- Purpose: spread the pull of three M8 screws over a 6.35 mm bulkhead of 5052-H32 (yield 193 MPa), so that it doesn't bend.
- Datum: the lowest screw; X outward, Z up, in the bulkhead's plane. The screws stand at Z = 0, 28 and 56.
- Inward neighbour: the edge of a riveted angle, at X = -32 for Z = 0 and X = -52 for Z = 56.
- Outward neighbour: the bulkhead bends towards you along a line that starts at X = 27, Z = 10 and leans out 23 degrees from vertical. Below it, the free edge runs down to X = -18, Z = -65.
- Load: at worst 20 kN over the three screws, square to the bulkhead, if nothing else shares it.
- Bulkheads come in left and right hands, half of each. Eight plates a year.

At the middle screw the bulkhead spans about 77 mm between the angle and the bend. The full 20 kN there makes 20 × 42 × 35 / 77 = 0.38 kN m. Alone, the bulkhead would see over 700 MPa.

A 12.7 mm plate is twice as thick, so it is eight times as stiff and takes eight ninths of the bending. Across its three holes that is 338 N m / 2,097 mm³ = 161 MPa, within the 240 MPa of 6061-T6. The bulkhead keeps about 80 MPa.

The outline fills the space there is: 3 mm short of the angle and 1 mm short of the bend line. It runs from 15 mm below the lowest screw to 34 mm above the top one.

It is a plain laser-cut profile with three 9 mm holes and 4 mm corners. With no countersinks or bends, it turns over to fit the other hand, so all eight are one part.

CAD program (build123d, mm):

```python
"""Knee plate. Lies under the heads of the root plate's screws, and spreads their pull over the bulkhead as far as its bend.

X is outward from the lander's axis, Y is up from the ground (the brief's Z), and Z is the thickness. The brief's datum, the lowest screw, is at X = 663, Y = 300.
"""

from math import cos, degrees, hypot, radians, sin, tan
from build123d import *

PLATE = 6.35
HEAVY = 9.53
SLAB = 12.7
CLEAR = {3: 3.2, 4: 4.5, 5: 5.5, 6: 6.6, 8: 9, 10: 11, 12: 12.5}
FIT_UP, WELD_GAP = 0.2, 0.04  # at riveted and at welded edges of a rolled shell
DECK_T = 25.4
DECK_TOP = 918
DECK_UNDER = DECK_TOP - DECK_T
RING_Z = 208
LOWER_R0, LOWER_R1, LOWER_T = 625, 390, PLATE
LOWER_Z0, LOWER_Z1 = RING_Z + HEAVY + WELD_GAP, DECK_UNDER - PLATE - WELD_GAP
BULKHEAD_ANGLE, BULKHEAD_GAP, BULKHEAD_TOP, BULKHEAD_BOTTOM, BULKHEAD_TOE = 10, 6.5, 889, 235, 645
BULKHEAD_T, KNEE_LOW, KNEE_HIGH = PLATE, (690, 310), (935, BULKHEAD_TOP)
ANGLE_LEG = 31.75
GAUGE = 19
ROOT_AT = 670
ROOT_Z = 318
ROOT_T, ROOT_SCREWS, ROOT_SCREW_THREAD = 25.4, (-18, 10, 38), 18
KNEE_PLATE_T, KNEE_PLATE_SPAN, KNEE_PLATE_GAPS, KNEE_PLATE_CORNER = SLAB, (285, 390), (3, 1), 4  # gaps to the cone angle and to the bend
X, Y, Z = Vector(1, 0, 0), Vector(0, 1, 0), Vector(0, 0, 1)


def frame(origin, z_dir, x_dir=None):
    return Plane(origin, x_dir=x_dir, z_dir=z_dir).location


def turned(angle):
    return Location((0, 0, 0), (0, 0, angle))


def point(at, *xyz):
    return (at * Pos(*xyz)).position


class Cone:
    """A sheet cone between two levels. Its outer face runs from radius r0 to r1; its edges are square."""

    def __init__(self, r0, z0, r1, z1, t):
        self.t, lip = t, t * abs(r1 - r0) / hypot(r1 - r0, z1 - z0)
        self.low, self.high = Vector(r0, 0, z0 + lip * (r1 < r0)), Vector(r1, 0, z1 - lip * (r1 > r0))
        self.slant, self.up = (self.high - self.low).length, (self.high - self.low).normalized()
        self.normal = Y.cross(self.up)

    def at(self, angle, slant):
        """On the outer face: X up the slope, Z outward."""
        return turned(angle) * frame(self.low + self.up * slant, self.normal, self.up)

    def radius(self, z, offset=0):
        """Of the outer face, or of a face that far outside it."""
        return self.low.X + ((z - self.low.Z) * self.up.X + offset) / self.up.Z

    def core(self, offset):
        """All that lies within such a face."""
        z0, z1 = self.low.Z - self.t, self.high.Z
        return Solid.make_cone(self.radius(z0, offset), self.radius(z1, offset), z1 - z0, Plane((0, 0, z0), -X, Z))

    def half_arc(self, count):
        return 180 / count - degrees(WELD_GAP / 2 / self.low.X)

    def wall(self, count):
        inward = self.normal * -self.t
        return Face(Wire.make_polygon([self.low, self.high, self.high + inward, self.low + inward])).rotate(Axis.Z, -self.half_arc(count))


LOWER_CONE = Cone(LOWER_R0, LOWER_Z0, LOWER_R1, LOWER_Z1, LOWER_T)
BULKHEAD = turned(BULKHEAD_ANGLE) * frame((0, -GAUGE, 0), -Y, X)
ROOT_PLATE = frame((ROOT_AT - ROOT_T / 2, 0, ROOT_Z), Z, -Y)
ROOT_HALF = (ROOT_AT - ROOT_T / 2) * tan(radians(BULKHEAD_ANGLE)) - (GAUGE + BULKHEAD_T) / cos(radians(BULKHEAD_ANGLE))


def root_ends(hand):
    """Tapped holes in one mitred end of a root plate."""
    outward = (hand * cos(radians(BULKHEAD_ANGLE)), -sin(radians(BULKHEAD_ANGLE)), 0)
    return [(frame((hand * ROOT_HALF, 0, z), outward), 8, ROOT_SCREW_THREAD) for z in ROOT_SCREWS]


def clip(polygon, normal, offset):
    """What of a convex polygon lies beyond a line."""
    heights, kept = [normal.dot(p) - offset for p in polygon], []
    for p, q, g, h in zip(polygon, polygon[1:] + polygon[:1], heights, heights[1:] + heights[:1]):
        kept += [p] * (g >= 0) + ([p + (q - p) * (g / (g - h))] if g * h < 0 else [])
    return kept


def inside(polygon, border, margin):
    """What of a convex polygon lies that far inside a convex border."""
    for p, q in zip(border, border[1:] + border[:1]):
        normal = Z.cross(q - p).normalized()
        polygon = clip(polygon, normal, normal.dot(p) + margin)
    return polygon


def root_screw_holes():
    """In the plane of a bulkhead."""
    return [tuple(point(BULKHEAD.inverse() * ROOT_PLATE * at))[:2] for at, _, _ in root_ends(-1)]


def bulkhead_outline():
    """Its flat inner plate, up to the bend."""
    heel, head = [(LOWER_CONE.radius(z) + BULKHEAD_GAP, z) for z in (BULKHEAD_BOTTOM, BULKHEAD_TOP)]
    return [heel, (BULKHEAD_TOE, BULKHEAD_BOTTOM), KNEE_LOW, KNEE_HIGH, head]


border, outward = [Vector(p) for p in bulkhead_outline()], Vector(LOWER_CONE.normal.X, LOWER_CONE.normal.Z)
outline = clip(inside(border, border, KNEE_PLATE_GAPS[1]), outward, LOWER_CONE.normal.dot(LOWER_CONE.low) + FIT_UP + ANGLE_LEG + KNEE_PLATE_GAPS[0])
outline = clip(clip(outline, Y, KNEE_PLATE_SPAN[0]), -Y, -KNEE_PLATE_SPAN[1])
with BuildPart() as plate:
    with BuildSketch() as plan:
        Polygon(*outline, align=None)
        fillet(plan.vertices(), KNEE_PLATE_CORNER)
        with Locations(*root_screw_holes()):
            Circle(CLEAR[8] / 2, mode=Mode.SUBTRACT)
    extrude(amount=KNEE_PLATE_T)

result = plate.part
```
